Along the top of each side wall of a towing robot, a rail carries the screwed lids and ties in the two bulkheads that hold the tow pins. Measured from the robot's middle, the lids reach 735 mm each way. They are 2 mm thick, must lie flush with the wall, and take M5 screws 10 mm from the wall, at 150, 215, 460 and 705 mm either side. The bulkheads are 5 mm thick, centred at 182.5 mm either side, and each has a tab 6 mm wide whose outer side lies 14 mm from the wall; the rail must set their spacing. On the side toward the robot's middle, a rib 30 mm wide and 5 mm thick runs along each bulkhead's top and is butt-welded to the rail's inner edge from above and below. Through these welds an emergency stop puts 1,050 N along the rail. Lifting-eye rings come within 26 mm of the wall. We need 400 a year.

A flat bar does all of this: 20 x 6 mm S235, 1,470.5 mm long, laser-cut so that holes and notches come from one program. At 20 mm wide it passes the lifting eyes with 6 mm to spare.

Two notches, 5.4 mm long and 6.4 mm deep, take the bulkheads' tabs with 0.4 mm of play, so the cut part sets the pins' spacing and the welding jig need not. At a notch 13.6 x 6 mm is left, and 1,050 N gives 13 MPa of plain tension. The pull enters at the rail's inner edge, 13.2 mm off the middle of that section; if the wall took none of the bending, this would add 75 MPa. The 88 MPa in all is well under the 235 MPa at which S235 yields.

The eight 5 mm holes stand for M5 threads, and 6 mm of steel gives seven turns. They are tapped after welding, when the heat can no longer distort them. The rail is stitch-welded to the wall from below, and the ribs' upper welds are ground flush, which keeps its top clear for the lids.

CAD program (CadQuery, mm):

```python
"""Deck rail. y runs along it from the robot's middle, the wall's inner face is at x = 10, and z = 0 is the rail's underside."""

import cadquery as cq

SEAM = 0.5  # gap round lids and panels
LID_END = 735.5
LID_SCREWS_Y = (150, 215, 460, 705)
RAIL_W, RAIL_T = 20, 6
BULKHEAD = 5
INNER_Y = 180
TAB_W, TAB_PLAY = 6, 0.4  # the inner bulkheads' tabs stand in notches of the deck rails, which set the pins' pitch

result = (
    cq.Workplane("XY")
    .rect(RAIL_W, 2 * LID_END - SEAM)
    .extrude(RAIL_T)
    .pushPoints([(-RAIL_W / 2, s * (INNER_Y + BULKHEAD / 2)) for s in (-1, 1)])
    .rect(2 * (TAB_W + TAB_PLAY), BULKHEAD + TAB_PLAY)
    .cutThruAll()
    .pushPoints([(0, s * y) for s in (-1, 1) for y in LID_SCREWS_Y])
    .circle(5 / 2)
    .cutThruAll()
)
```
